- Carries one gas injector through the double wall of a water-cooled vacuum vessel. The port lies level and radial.
- From the vessel's axis: inner wall at 780 to 792 mm, water, jacket at 815 to 821. The port passes both, by holes of 57.2 bored in line, tight to gas and water.
- Its outer face stands at 994 and takes the injector's cap: a KF50 joint with a hinged clamp. The cap has a centring lip of 52 x 2, and a stem of 44 that reaches 80 inward.
- The stem holds a graphite nozzle whose tip is up to 454 in from that face, close to turning work, so the cap must sit central and square.
- Vacuum to 1.47 bar gauge inside, with hydrogen, chlorosilane and HCl; water at up to 4.5 bar round the tube.
- 180 a year.

What counts here is where the nozzle's tip ends up. A tilt of 1 mm per metre at the face moves a tip 454 away by almost half a millimetre, so the face is turned rather than left as a welded-on ring. That squares it to the tube only: in its two holes, which span 41, the tube has 0.2 of play and can lean 5 mm per metre, which puts the tip 1.3 off. So a jig must hold the face square to the port's radius while the tube is welded in.

Port and flange are one piece, turned from 316L hollow bar. That leaves no weld between the sealing face and the tube, and the steel stands the gas.

The face is KF50: 75 across, with a 3 mm rim and a back sloped by 15° for the clamp. Its recess of 52.2 x 2.5 centres the cap's lip to 0.1.

The bore of 50 leaves 3 all round the stem. The tube is 57 outside; under vacuum and water together its 3.5 wall sees 0.55 x 28.5 / 3.5 = 4.5 MPa.

It is 215 long, and its inner end stands up to 1 mm into the vessel, as stock for a weld that is dressed flush.

The model, in build123d:

```python
"""Long port. z = 0 is its outer face, and z points inward, to the vessel's axis; PORT_U and LONG_PORT_U count from that axis."""

import math
from build123d import *

PORT_U = 779
KF_D, KF_RIM, KF_TUBE, KF_BORE, KF_RECESS, KF_DEEP = 75, 3, 57, 50, 52.2, 2.5
KF_SLOPE = math.tan(math.radians(15))
KF_BACK = KF_RIM + KF_SLOPE * (KF_D - KF_TUBE) / 2
LONG_PORT_U = 994


def turned(*profile):
    """A turned piece from its half section (r, z)."""
    with BuildPart() as piece:
        with BuildSketch(Plane.XZ):
            Polygon(*profile, align=None)
        revolve(axis=Axis.Z)
    return piece.part


long = LONG_PORT_U - PORT_U
bore = KF_BORE

result = turned((bore / 2, KF_DEEP), (KF_RECESS / 2, KF_DEEP), (KF_RECESS / 2, 0), (KF_D / 2, 0), (KF_D / 2, KF_RIM), (KF_TUBE / 2, KF_BACK), (KF_TUBE / 2, long), (bore / 2, long))
```
